Four rotor arms meet in the middle of a quadcopter, and this plate clamps them from above. It also carries the circuit boards. Coordinates are in mm from the body's centre, y to the rear.

- The arms are 8 mm thick and lie underneath, pointing to rotors at (±215, ±213). Each rotor lifts with up to 50 N. The arms' inner ends lie about 270 mm from the rotors.
- M3 screws come up through each arm at (±28.5, ±52.5), into posts that stand on this plate, and at (±49.5, ±64), where the plate must hold the thread.
- Four M3 board screws at (±15.25, ±15.25) also need a fixed thread.
- A finned heat sink lies on top at the centre and wants air from below. The gap under the plate is open at both sides there.
- Need: 1,500 a year.

The plate has to press on the arms as far out as it can, because a lifting arm pries against its outer edge. Its lobes reach 18 mm beyond the outer screws along each arm. The pry force there is about 50 x 270 / 65 = 210 N. Across the outer screw's hole it bends the lobe with 210 x 18 / (33 x 3² / 6) = 76 MPa. Phenolic laminate breaks in bending at about 100 to 150 MPa, but under the repeated load of flying at about a third of that, 30 to 50 MPa, so lobes of it would be too weak. The plate is therefore 3 mm carbon-epoxy twill sheet, cut with the weave at 45° to the long sides so that fibres run along the arms. That breaks at about 500 MPa, and under repeated load at about half of that, 250 MPa, which is three times the lobe's stress. These figures are for sheet without holes, so the lobe still needs a load test.

It is routed from the sheet, about 132 x 169 mm. Carbon conducts, so the dust is drawn off at the cutter, and the boards stand clear of the plate. Its long sides step in between the lobes.

Threads cut in laminate would strip, so eight 4.2 mm holes take M3 press nuts from above. The outer arm screws then pull their nuts down onto the plate and cannot pull them out. The four post holes are plain, 3.2 mm wide.

An eight-sided opening, 21 x 32 mm, lets air up to the heat sink and passes between the board screws.

The part in CadQuery (millimetres):

```python
"""Mid plate."""

import math
import cadquery as cq

PLATE_T = 3  # carbon-epoxy twill, its weave at 45 deg to the long sides
CORNERS = [(1, -1), (-1, -1), (-1, 1), (1, 1)]  # front left, front right, rear right, rear left
M3_CLEAR = 3.2
LEAD_IN = 0.3
INNER_POST = (28.5, 52.5)
ARM_NUT = (49.5, 64)
NUT_HOLE = 4.2
STACK = 30.5  # standard 30.5 mm M3 board pattern
DECK_OPENING = [(4.5, -16, 2), (10.5, -10, 2), (10.5, 10, 2), (4.5, 16, 2)]
LOBE = [(42, 28, 3), (66, 54.5, 2), (63.5, 75, 3), (56, 84, 3), (47, 84.5, 2)]
MID_END = (16, 62.5, 10)


def outline(corners):
    """A plate from (x, y, corner radius)."""
    body = cq.Workplane("XY").polyline([c[:2] for c in corners]).close().extrude(PLATE_T)
    for radius in sorted({c[2] for c in corners}):
        points = [c[:2] for c in corners if c[2] == radius]
        body = (
            body.edges("|Z")
            .filter(lambda e: any(math.dist(e.Center().toTuple()[:2], p) < 1e-3 for p in points))
            .fillet(radius)
        )
    return body


def flipped(corners, sx=1, sy=1):
    return [(sx * x, sy * y, r) for x, y, r in corners]


def both_sides(half):
    return half + flipped(half, sx=-1)[::-1]


def four(point):
    return [(sx * point[0], sy * point[1]) for sx, sy in CORNERS]


STACK_HOLES = four((STACK / 2, STACK / 2))

quarter = LOBE + [MID_END]
plate = (
    outline(both_sides(flipped(quarter, sy=-1)[::-1] + quarter))
    .cut(outline(both_sides(DECK_OPENING)))  # air for the heat sink
    .faces(">Z")
    .workplane(origin=(0, 0, 0))
    .pushPoints(four(INNER_POST))
    .hole(M3_CLEAR)
    .pushPoints(four(ARM_NUT) + STACK_HOLES)
    .hole(NUT_HOLE)
)
plate = (
    plate.edges("%CIRCLE")
    .filter(lambda e: math.isclose(2 * e.radius(), M3_CLEAR))
    .chamfer(LEAD_IN)
)

result = plate
```
